- Front end of an 80 mm square servo motor: carries the front bearing and oil seal, and bolts the motor to its machine. 60,000 a year.
- Datum: mounting face and shaft axis.
- Machine: pilot 70 h7, 3 mm high; four M5 screws on a 90 mm circle, on the diagonals.
- Housing: end face 10 mm behind the datum, bore 74 mm. Four M4 threads at (21.3, 35.6) and its quarter turns; a 2 mm dowel at (-16, 36.5) stands out 2.5 mm. The joint must be watertight.
- Bearing: 42 mm outside, from 4.3 to 16.3 mm behind. Its outer ring slides, pushed back by a wave washer that needs 1.3 mm.
- Oil seal: 32 × 5 mm; its shaft track runs from 3.8 mm behind to 3.7 mm in front.
- Potted coil ends: up to 12.7 mm behind between radii 27.5 and 34.2 mm, 14.6 mm behind inside radius 24.8 mm and outside 34.2 mm.
- Load: 548 N radial at the bearing; about 95 °C.

The bearing, seal, pilot and housing spigot must share one axis, while the rest only has to be stiff and clear the coils. At this volume that suits an A380 die casting with 0.4 mm of stock on the faces that are turned.

The bearing seat is 42.01 mm, so the outer ring can slide. Its boss has a wall of about 3.5 mm. Around it I hollow out a ring for the coil ends, and eight ribs across that ring tie the boss to the outer wall. The web in front of it is 5.5 mm thick.

The spigot is 4 mm long, which leaves 0.6 mm between its end and the resin, and has a groove 0.8 mm deep for a 1 mm O-ring.

The M4 heads would foul the machine's face, so they sit in recesses 4.3 mm deep that open to the sides. The corner plates are 8 mm thick with 6 mm holes for the M5 screws. Lobes without a screw are cored from behind.

The model, in CadQuery:

```python
"""Flange."""

import math
import cadquery as cq

FLANGE_T = 10
FRAME, CREASE, LOBE_DROP, LOBE_R, CHANNEL, CHANNEL_R = 80, 16, 0.5, 4, 25.5, 8
LOBE = (21.3, 35.6)
DOWEL_AT = (-16, 36.5)
DOWEL_HOLE = 2.2
STOCK, CAST_R = 0.4, 0.8  # die castings: stock where they are turned, radius of their inside corners
CORNER_R, CORNER_T, PILOT_D, PILOT_H, MOUNT_PCD, MOUNT_D = 6, 8, 69.99, 3, 90, 6
RECESS_W, RECESS_DEPTH = 8.5, 4.3
SEAL = (20, 32, 5)  # DIN 3760: shaft, bore, width
SEAL_SEAT, SEAL_LIP_D = -2.2, 29
FRONT_BEARING = (20, 42, 12)
FRONT_FLOOR = -3
FRONT_BOSS_D = 49
SPIGOT_L = 4
SPIGOT_PLAY = 0.03
GROOVE_AT = 1.3
GROOVE_W = 1.5
GROOVE_DEPTH = 0.8
STATOR_D = 74
CLEAR = {2.5: 2.9, 3: 3.4, 4: 4.5}


def turned(point, angle):
    """A point, with whatever follows its x and y, turned about the axis."""
    c, s = round(math.cos(math.radians(angle)), 12), round(math.sin(math.radians(angle)), 12)
    return (point[0] * c - point[1] * s, point[0] * s + point[1] * c, *point[2:])


def polar(radius, angle):
    return turned((radius, 0), angle)


TIES = [turned(LOBE, a) for a in range(0, 360, 90)]
COVER_SCREWS = [turned((-LOBE[0], LOBE[1]), a) for a in range(0, 360, 90)]
MOUNTS = [polar(MOUNT_PCD / 2, a) for a in range(45, 360, 90)]


def outline(corners, workplane):
    """A closed wire through corners (x, y) or (x, y, radius), the first of them sharp."""
    points = [cq.Vector(*c[:2]) for c in corners]
    path = workplane.moveTo(points[0].x, points[0].y)
    for i in range(1, len(corners)):
        point = points[i]
        radius = corners[i][2] if corners[i][2:] else 0
        if not radius:
            path = path.lineTo(point.x, point.y)
            continue
        back = (points[i - 1] - point).normalized()
        ahead = (points[(i + 1) % len(points)] - point).normalized()
        half = back.getAngle(ahead) / 2
        start = point + back * (radius / math.tan(half))
        middle = point + (back + ahead).normalized() * (radius / math.sin(half) - radius)
        end = point + ahead * (radius / math.tan(half))
        path = path.lineTo(start.x, start.y).threePointArc((middle.x, middle.y), (end.x, end.y))
    return path.close()


def revolved(corners):
    """Half a section (radius, z), revolved about the axis."""
    return outline(corners, cq.Workplane("XZ")).revolve(360, (0, 0), (0, 1))


def level(z):
    return cq.Workplane("XY", origin=(0, 0, z))


def frame_corners():
    """The square frame with its corner channels and screw lobes."""
    side = FRAME / 2
    eighth = [(side, CREASE, 0), (side - LOBE_DROP, CHANNEL, LOBE_R)]
    quarter = [*eighth, (CHANNEL, CHANNEL, CHANNEL_R), *((y, x, r) for x, y, r in reversed(eighth))]
    return [turned(c, a) for a in range(0, 360, 90) for c in quarter]


def blind_hole(d, depth):
    """A drilled hole from z = 0 downward, with its 140 degree point."""
    return revolved([(0, 0), (d / 2, 0), (d / 2, -depth), (0, -depth - d / 2 / math.tan(math.radians(70)))])


def spigot(bore, root, way):
    """Outline of a spigot with its O-ring groove and lead-in, from its root outward."""
    r, groove = (bore - SPIGOT_PLAY) / 2, bore / 2 - GROOVE_DEPTH
    steps = [(r, 0), (r, GROOVE_AT), (groove, GROOVE_AT), (groove, GROOVE_AT + GROOVE_W), (r, GROOVE_AT + GROOVE_W), (r, SPIGOT_L - 0.5), (r - 0.3, SPIGOT_L)]
    return [(radius, root + way * z) for radius, z in steps]


FRONT_BOSS_END = -FLANGE_T - SPIGOT_L
FRONT_SEAT_R = FRONT_BEARING[1] / 2 + 0.005
FLANGE_FRONT = [(SEAL[1] / 2 + 0.3, PILOT_H), (PILOT_D / 2 - 0.3, PILOT_H), (PILOT_D / 2, PILOT_H - 0.3), (PILOT_D / 2, 0)]
FLANGE_SEAL_BORE = [(SEAL[1] / 2 + 0.3, PILOT_H), (SEAL[1] / 2, PILOT_H - 0.5), (SEAL[1] / 2, SEAL_SEAT), (SEAL_LIP_D / 2, SEAL_SEAT)]
FLANGE_BEARING_BORE = [(FRONT_SEAT_R + 0.5, FRONT_BOSS_END), (FRONT_SEAT_R, FRONT_BOSS_END + 0.8), (FRONT_SEAT_R, FRONT_FLOOR), (SEAL_LIP_D / 2, FRONT_FLOOR)]


def flange_room(boss, end):
    """Room for the coil ends round the bearing boss, with eight ribs across it"""
    draft = 2 * 8 * math.tan(math.radians(3.4))
    rib = (
        cq.Workplane("XY", origin=(29.2, 0, -2))
        .rect(12.5, 3.2)
        .workplane(offset=-8)
        .rect(12.5 - draft, 3.2 - draft)
        .loft(combine=True)
        .faces("<Z")
        .edges("|X")
        .fillet(CAST_R)
    )
    room = revolved([(boss - 0.4, end), (boss + 0.3, -2.5, 1.5), (33.9, -2.5, 1.5), (34.6, end)])
    for angle in range(0, 360, 45):
        room = room.cut(rib.rotate((0, 0, 0), (0, 0, 1), angle))
    # the edges where the ribs meet the ceiling and the walls
    return room.edges("(%LINE and >Z) or (not (%LINE or %CIRCLE))").fillet(CAST_R)


def flange_casting():
    top, end = PILOT_H + STOCK, FRONT_BOSS_END - STOCK
    pilot, spigot_r, boss, lip = PILOT_D / 2 + STOCK, STATOR_D / 2 + STOCK, FRONT_BOSS_D / 2, SEAL_LIP_D / 2 - STOCK
    casting = (
        level(-CORNER_T)
        .placeSketch(cq.Sketch().rect(FRAME, FRAME).vertices().fillet(CORNER_R))
        .extrude(CORNER_T + STOCK, taper=1.7)
        .union(outline(frame_corners(), level(-CORNER_T)).extrude(-(FLANGE_T - CORNER_T + STOCK)))
        .union(revolved([(0, top), (pilot, top), (pilot + 0.2, 0), (pilot + 0.2, -FLANGE_T), (spigot_r + 0.2, -FLANGE_T), (spigot_r, end), (0, end)]))
        .cut(flange_room(boss, end))
    )
    # cored bores of seal and bearing
    seal, seat = SEAL[1] / 2 - STOCK, FRONT_SEAT_R - STOCK
    casting = casting.cut(
        revolved([(0, top), (seal + 0.1, top), (seal - 0.3, SEAL_SEAT + STOCK, 0.8), (lip + 0.1, SEAL_SEAT + STOCK), (lip - 0.1, FRONT_FLOOR - STOCK),
                  (seat - 0.5, FRONT_FLOOR - STOCK, 0.8), (seat + 0.12, end), (0, end)])
    )
    # recesses for the screw heads, open to the sides
    recess_w = RECESS_W + 0.4
    recess = (
        cq.Workplane("XY", origin=(LOBE[0], LOBE[1] + 5, STOCK))
        .slot2D(10 + recess_w, recess_w, 90)
        .extrude(-RECESS_DEPTH - STOCK, taper=4.5)
    )
    for angle in range(0, 360, 90):
        casting = casting.cut(recess.rotate((0, 0, 0), (0, 0, 1), angle))
    # the lobes without a screw are cored out from behind
    core = cq.Solid.makeCone(2.3, 1.7, 7.5)
    for x, y in COVER_SCREWS:
        casting = casting.cut(cq.Workplane(obj=core.translate(cq.Vector(x, y, -FLANGE_T - STOCK))))
    # cored leads of the mounting holes
    lead = cq.Solid.makeCone(MOUNT_D / 2 - 0.8, MOUNT_D / 2 - 0.3, CORNER_T + STOCK)
    for x, y in MOUNTS:
        casting = casting.cut(cq.Workplane(obj=lead.translate(cq.Vector(x, y, -CORNER_T))))
    return casting


bores = [*FLANGE_SEAL_BORE[1:], *reversed(FLANGE_BEARING_BORE)]
flange = (
    flange_casting()
    .intersect(revolved([(60, 0), *reversed(FLANGE_FRONT), *bores, *reversed(spigot(STATOR_D, -FLANGE_T, -1)), (60, -FLANGE_T)]))
    .copyWorkplane(level(PILOT_H))
    .pushPoints(MOUNTS)
    .hole(MOUNT_D)
    .copyWorkplane(level(PILOT_H))
    .pushPoints(TIES)
    .hole(CLEAR[4])
    .cut(blind_hole(DOWEL_HOLE, 3).rotate((0, 0, 0), (1, 0, 0), 180).translate((*DOWEL_AT, -FLANGE_T)))
)

result = flange
```
